This link joins the left shoulder's roll and yaw joints. Datum: roll axis (y), z up; mm.

- Between its ears: a barrel 68 across and 64 wide. Its hood, 63.6 wide, leads from it to the body, on the −x side while the arm hangs. The joint turns from −23° to 129°, outward positive, and the hood swings between the ears.
- Roll hub at y −32, pointing to −y: head 38, 34 across flats, 7 high, two 5 mm dowels 26 apart, 2.3 proud.
- Yaw hub of the same form, without dowels, root at (6, 0, −60), pointing up: four M3 threads on a 27 circle. Its 60 mm housing lies below; the upper arm begins at −81.5.
- On the +y side a separate ear with the support bearing is added once the barrel is in.
- A 3.2 harness runs from the roll hub's middle to the yaw hub's bore.

Each joint gives 35 N m at peak. Visible, knocked about; 300 a year.

Stem and drive ear are one piece, because all the roll torque passes between them. The smooth outside suits investment casting in A356; only the seats and holes are machined.

The ear is 10.5 mm thick: a 6.5 mm pocket that is pressed on the roll hub, and a back of 3 to 4 mm. The two dowel holes go 2.7 mm into that back and leave only about 1 mm behind them. At peak each dowel carries 35 / 0.026 = 1.35 kN, about 117 MPa on its hole before the flats help.

The yaw hub enters from below and is held through a 5.5 mm floor by four countersunk M3 screws. Under it a 61 mm skirt, about 3.5 mm thick, covers the housing down to the upper arm. A 70 mm cradle clears the barrel by 1 mm.

Behind y = 20 the stem is stepped for the second ear, with two M4 threads and two dowel holes. The harness has a 6 mm channel down the ear, a trough and an 8 mm hole.

CAD program (CadQuery, mm):

```python
"""Left yoke drive half."""

import math
import cadquery as cq

ARM_OUT, ARM_SEAM = 6, 81
PRESS = 0.03
GAP = 0.5

# The joint module that the yoke holds
MODULE_D = 60
HUB_HEAD, HUB_FLATS, HUB_HEIGHT = 38, 34, 7
BOLT_CIRCLE = 27
CABLE_WAY = 5  # width of the cable slots
POCKET_CORNER = 6.2

YOKE_ROWS = ((0, -36, 36, -43, 43, 4), (-12, -34.5, 37, -43, 43, 3.8), (-30, -28.5, 39, -41, 41, 3.2), (-50, -25.5, 40, -36, 36, 2.4),
             (-64, -28, 40, -34.5, 34.5, 2), (-ARM_SEAM, -28, 40, -34, 34, 2))
YAW_INSET, YOKE_GAP, YOKE_CROTCH, YOKE_CORNER, YOKE_CRADLE = 21, 32.5, 36, 11, 70
YOKE_LIP = (32, -32, 22)  # the outer wall rises toward the hood in a U: its inner face, its rim, and the radius of the U
YOKE_PARTING = (20, -56)  # the idler ear is let into the back of the stem, behind this y and above this z
YOKE_TROUGH, YOKE_FLOOR = 28, -47.5  # under the hood, for the harness and the yaw hub's screws
YOKE_CHANNEL = ((-38, -15), (-37.7, -34), (-35, -41), (-29, -45))  # the harness's way down the drive ear, (y, z)
YOKE_DRIVE_AT = cq.Plane(origin=(0, GAP - YOKE_GAP, 0), xDir=(0, 0, -1), normal=(0, -1, 0))
YOKE_HUB_AT = cq.Plane(origin=(ARM_OUT, 0, YAW_INSET - ARM_SEAM))


def section(z, x0, x1, y0, y1, n):
    """A closed curve at height z. n: 2 is an ellipse, 6 nearly square."""
    x, y, a, b = (x0 + x1) / 2, (y0 + y1) / 2, (x1 - x0) / 2, (y1 - y0) / 2
    rim = []
    for k in range(13):
        u, v = math.sin(k * math.pi / 12), math.cos(k * math.pi / 12)
        size = (abs(u) ** n + abs(v) ** n) ** (1 / n)
        rim.append((u / size, v / size))
    return cq.Wire.assembleEdges([
        cq.Edge.makeSpline([cq.Vector(x + s * a * u, y + s * b * v, z) for u, v in rim],
                           tangents=[cq.Vector(way * s * a * math.pi / 12, 0, 0) for way in (1, -1)],
                           parameters=list(range(13)), scale=False)
        for s in (1, -1)])


def even(rows, count):
    """Rows at even steps, on curves that pass through the given ones and never overshoot them."""
    steps = [math.hypot(b[0] - a[0], max(abs(v - u) for u, v in zip(a[1:5], b[1:5]))) for a, b in zip(rows, rows[1:])]
    rates = [[(v - u) / h for u, v in zip(a, b)] for a, b, h in zip(rows, rows[1:], steps)]
    slopes = [rates[0], *([2 * p * q / (p + q) if p * q > 0 else 0 for p, q in zip(a, b)] for a, b in zip(rates, rates[1:])), rates[-1]]
    out = []
    for i in range(count):
        s, k = i * sum(steps) / (count - 1), 0
        while k < len(steps) - 1 and s > steps[k]:
            s, k = s - steps[k], k + 1
        t, h = s / steps[k], steps[k]
        out.append([(1 + 2 * t) * (1 - t) ** 2 * a + t * (1 - t) ** 2 * h * p + t * t * (3 - 2 * t) * b + t * t * (t - 1) * h * q
                    for a, b, p, q in zip(rows[k], rows[k + 1], slopes[k], slopes[k + 1])])
    return out


def skin(rows, count):
    """A smooth solid through rows (z, x0, x1, y0, y1, n). The first section is swung about y into a round end."""
    sections = [section(*row) for row in even(rows, count)]
    stem = cq.Solid.makeLoft(sections)
    half = cq.Workplane(obj=sections[0]).edges("<X").val()
    profile = cq.Wire.assembleEdges([half, cq.Edge.makeLine(half.endPoint(), half.startPoint())])
    end = cq.Solid.revolve(profile, [], 180, cq.Vector(0, 0, 0), cq.Vector(0, 1, 0))
    faces = cq.Workplane(obj=end).faces("not %PLANE").vals() + cq.Workplane(obj=stem).faces("not >Z").vals()
    return cq.Workplane(obj=cq.Solid.makeSolid(cq.Shell.makeShell(faces)).fix())


def hub_pocket(at):
    """Round for the pilot, with two flats that clock it."""
    radius, flat = (HUB_HEAD - PRESS) / 2, (HUB_FLATS - PRESS) / 2
    # centre of a corner's arc, and where that arc meets the round
    cy = flat - POCKET_CORNER
    cx = math.sqrt((radius - POCKET_CORNER) ** 2 - cy ** 2)
    px, py = (c * radius / (radius - POCKET_CORNER) for c in (cx, cy))
    return (
        cq.Workplane(at)
        .moveTo(-cx, flat)
        .lineTo(cx, flat)
        .tangentArcPoint((px, py), relative=False)
        .tangentArcPoint((px, -py), relative=False)
        .tangentArcPoint((cx, -flat), relative=False)
        .lineTo(-cx, -flat)
        .tangentArcPoint((-px, -py), relative=False)
        .tangentArcPoint((-px, py), relative=False)
        .tangentArcPoint((-cx, flat), relative=False)
        .close()
        .extrude(HUB_HEIGHT)
    )


def yoke_opening():
    """A rounded U between the ears, a cradle for the hood's barrel, and the trough."""
    def notch(floor, corner):
        return (
            cq.Workplane(origin=(0, 0, floor))
            .box(200, 2 * YOKE_GAP, 100 - floor, centered=(True, True, False))
            .edges("|X and <Z")
            .fillet(corner)
        )

    wall, rim, sweep_radius = YOKE_LIP
    inside = (
        cq.Workplane(origin=((wall - 120) / 2, 0, 0))
        .box(wall + 120, 2 * YOKE_GAP + 1, 200)
        .edges("|Z")
        .fillet(YOKE_CORNER + 1)
    )
    cradle = cq.Workplane("XZ").circle(YOKE_CRADLE / 2).extrude(YOKE_GAP, both=True)
    trough = (
        cq.Workplane(origin=(ARM_OUT, 0, YOKE_FLOOR))
        .box(YOKE_TROUGH, 2 * YOKE_GAP - 5, -YOKE_FLOOR, centered=(True, True, False))
        .edges("|Y")
        .fillet(1)
    )
    channel = (
        cq.Workplane("YZ")
        .polyline([(0, YOKE_CHANNEL[0][1]), *YOKE_CHANNEL, (0, YOKE_CHANNEL[-1][1])])
        .close()
        .extrude((CABLE_WAY + 1) / 2, both=True)
    )
    return (
        notch(-YOKE_CROTCH, YOKE_CORNER)
        .intersect(inside)
        .union(notch(rim, sweep_radius))
        .union(cradle)
        .union(trough)
        .union(channel)
    )


def seam_holes(d, depth, z):
    """A pair of holes in the face that takes the idler ear."""
    return (
        cq.Workplane("XZ", origin=(ARM_OUT, YOKE_PARTING[0], z))
        .pushPoints([(-19, 0), (19, 0)])
        .circle(d / 2)
        .extrude(depth)
    )


def make_yoke_half():
    """The stem with the drive ear."""
    face, step = YOKE_PARTING
    part = skin(YOKE_ROWS, 20).cut(yoke_opening())

    # Seat of the idler ear
    part = part.cut(
        cq.Workplane(origin=(0, face, step)).box(200, 100 - face, 100 - step, centered=(True, False, False))
    )

    # Yaw module and the two hubs
    part = part.cut(
        cq.Workplane(origin=(ARM_OUT, 0, -ARM_SEAM)).circle((MODULE_D + 1) / 2).extrude(YAW_INSET + GAP)
    )
    part = part.cut(hub_pocket(YOKE_HUB_AT)).cut(hub_pocket(YOKE_DRIVE_AT))

    # M4 threads and dowels for the idler ear
    part = part.cut(seam_holes(3.3, 10.8, -43)).cut(seam_holes(4, 9.4, -43))
    part = part.cut(seam_holes(3, 5, -51))

    # Dowels of the drive hub
    part = part.cut(
        cq.Workplane(YOKE_DRIVE_AT)
        .workplane(offset=HUB_HEIGHT)
        .pushPoints([(0, -(BOLT_CIRCLE - 1) / 2), (0, (BOLT_CIRCLE - 1) / 2)])
        .circle(5 / 2)
        .extrude(2.7)
    )

    # Countersunk M3 screws of the yaw hub, and the harness's hole between them
    floor = cq.Workplane(origin=(ARM_OUT, 0, YOKE_FLOOR))
    part = part.copyWorkplane(floor).polarArray(BOLT_CIRCLE / 2, 45, 360, 4).cskHole(3.4, 2.24 * 3, 90)
    part = part.copyWorkplane(floor).pushPoints([(0, 0)]).cskHole(8, 11, 90)
    return part


result = make_yoke_half()
```
